Fixed upright in a crane's chassis, this guide holds a 150 mm square column that slides up 600 mm and brings a bending moment of 9.3 kN m. Heights are from the floor: it stands on a plate at 110, between two welded partitions whose faces are 190 mm apart, with a welded bulkhead against its back and a cross member 215 mm ahead of it; four guide pads, 100 wide, 80 tall and 7.75 thick, sit round the column at 1,045, each with two M6 threads 60 mm apart, and take up to 38 kN; the column's foot carries four more, 100 wide and 50 tall, that slide on the guide's inner walls from 200 up to 800; a 25 mm pin at 135 runs fore and aft through the lifting cylinder's foot, held by a keeper with an M8 screw 26 mm above it. The cylinder's two hose unions face forward, 46 mm either side of that pin, with 17 mm hexagons 27 mm behind the guide's front face, and must be reachable with a spanner; nothing may rise above 1,300, and 30 are made a year.

The column, its pads and the partitions leave room for a square tube of 190 mm with 12 mm walls: 166 mm inside gives each 7.75 mm pad 0.25 mm of play. Both tubes can be out by more than that, so each set of pads is faced to suit. In S355 the plain section sees about 21 MPa at 9.3 kN m. The wall behind a top pad works much harder: 38 kN, spread over 100 mm, bends its 178 mm span between the side walls with about 0.74 kN m. A strip some 170 mm tall takes that at 740,000 / (170 x 12² / 6), or about 180 MPa, half the yield stress.

Stock tube comes in 180 and 200 mm, but not usually in 190, so two channels are pressed from 12 mm S355MC plate and welded right through, with the seams in the tube's sides. They are ground flush outside for the partitions, and inside for the column's pads. The tube is sawn to 977 mm. Its top then stands at 1,087, just 2 mm above the pads, so they are backed over their whole height and can still be slid in from above.

Eight countersunk holes near the top take the pad screws from outside. At the foot, the 25 mm pin hole goes through both walls and is reamed after welding, because the welds pull the tube. The bulkhead closes it behind, so a reamer with a short lead goes in from the front, before the cross member is welded on: 215 mm is too little for a reamer that must reach 190 mm deep, and its drive. Two 44 mm windows in the front wall let a spanner reach the unions, and leave 11.5 mm of steel beside the pin hole. It has to be a slotted 17 mm socket, as a flat spanner cannot turn behind the wall. Under each window only 3 mm of wall is left above the plate, too thin to weld, so the foot's weld is left out there. The keeper's M8 thread is in the same wall.

CAD program (CadQuery, mm):

```python
"""Collar, drawn from its foot, which stands 110 above the floor; x points forward and z up."""

import cadquery as cq

CLEAR = {3: 3.4, 4: 4.5, 5: 5.5, 6: 6.6, 8: 9, 10: 11, 12: 13.5, 16: 17.5}
SINK = 2.24  # countersink diameter over thread diameter, ISO 10642
KEEPER_SCREW = 26
KEEPER_THREAD = 8
UNDER = 90
FLOOR_T = 20
FLOOR = UNDER + FLOOR_T
COLLAR = (190, 190, 12, 24)  # hollow section: width, height, wall, outer corner radius
COLLAR_TOP = 1087
MAST_PINS_Z, MAST_PORT_Y, MAST_WINDOW = (135, 1348), 46, 44  # a spanner reaches each of the cylinder's unions through a window
MAST_PIN = 25
PAD_THREAD = 6
PAD_SCREWS = (-30, 30)
MAST_PADS_Z = (200, 1045)
BOTH = (-1, 1)

w, h, wall, r = COLLAR
length = COLLAR_TOP - FLOOR
outer = cq.Workplane("XY").rect(w, h).extrude(length).edges("|Z").fillet(r)
inner = cq.Workplane("XY").rect(w - 2 * wall, h - 2 * wall).extrude(length).edges("|Z").fillet(r - wall)

pin_plane = cq.Workplane("YZ", origin=(0, 0, MAST_PINS_Z[0] - FLOOR))
pin = pin_plane.circle(MAST_PIN / 2).extrude(w, both=True)
keeper = pin_plane.center(0, KEEPER_SCREW).circle(KEEPER_THREAD / 2).extrude(w)
windows = pin_plane.pushPoints([(s * MAST_PORT_Y, 0) for s in BOTH]).circle(MAST_WINDOW / 2).extrude(w)

part = outer.cut(inner).cut(pin).cut(keeper).cut(windows)

for side in (">X", "<X", ">Y", "<Y"):
    part = (
        part.faces(side)
        .workplane(origin=(0, 0, MAST_PADS_Z[1] - FLOOR))
        .pushPoints([(step, 0) for step in PAD_SCREWS])
        .cskHole(CLEAR[PAD_THREAD], SINK * PAD_THREAD, 90, depth=wall)
    )

result = part
```
